This piece cushions a robot's upper arm when it overruns either end of its swing at the shoulder. It sits on the flat end of a steel stop block, 34 × 25 mm with an M6 thread in its centre and a casting along one of its long edges, and is struck by a lug on the arm at 107 mm from the pivot; in normal work the lug comes no nearer than 24.9 mm to the seat. It must absorb 195 J without the lug reaching steel and with no more than about 35 kN, and 800 are needed a year.

195 J in a space under 25 mm calls for a stiff, tough elastomer. I choose polyurethane of 55 Shore D, milled from plate, as 800 simple blocks a year don't need a mould.

The block is 24 mm high, so the lug clears it by 0.9 mm in normal work. I estimate that a full overrun crushes it by 12 mm: ½ × 33 kN × 12 mm = 198 J. That is still to be tested.

The crushed height decides the screw's place. The M6 head sits in an Ø11 hole on a 5 mm floor, so its top is 11 mm above the seat, and the 12 mm that remain still cover it.

In plan it is 32 × 24 mm, just inside its seat, with corners of 2 mm radius. It lies 0.5 mm from the casting, which keeps it from turning on its single screw.

The part in FreeCAD (millimetres):

```python
"""Buffer."""

import FreeCAD as App
import Part
from FreeCAD import Vector

STOP2_W = 34
STOP2_T = 25
BUFFER_H, BUFFER_FLOOR = 24, 5  # the floor lies under the head of its screw
CLEAR = {3: 3.4, 4: 4.5, 5: 5.5, 6: 6.6, 8: 9}
SINK = {3: 6, 4: 8, 5: 10, 6: 11, 8: 15}


def oblong(x0, x1, y0, y1, r):
    centres = [(x1 - r, y1 - r), (x0 + r, y1 - r), (x0 + r, y0 + r), (x1 - r, y0 + r)]
    arcs = [Part.makeCircle(r, Vector(x, y, 0), Vector(0, 0, 1), 90 * k, 90 * (k + 1))
            for k, (x, y) in enumerate(centres)]
    edges = []
    for a, b in zip(arcs, arcs[1:] + arcs[:1]):
        edges += [a, Part.makeLine(a.Vertexes[-1].Point, b.Vertexes[0].Point)]
    return Part.Face(Part.Wire(edges))


BUFFER_BOLT = 6


def buffer_outline():
    """One long side lies 0.5 mm from the casting, which keeps it from turning."""
    return oblong(0.5 - STOP2_T / 2, STOP2_T / 2 - 0.5, 1 - STOP2_W / 2, STOP2_W / 2 - 1, 2)


def make_buffer():
    buffer = buffer_outline().extrude(Vector(0, 0, BUFFER_H))
    sunk = Part.makeCylinder(SINK[BUFFER_BOLT] / 2, BUFFER_H - BUFFER_FLOOR, Vector(0, 0, BUFFER_FLOOR))
    clear = Part.makeCylinder(CLEAR[BUFFER_BOLT] / 2, BUFFER_H)
    return buffer.cut(sunk).cut(clear)


result = make_buffer()
Part.show(result)
```
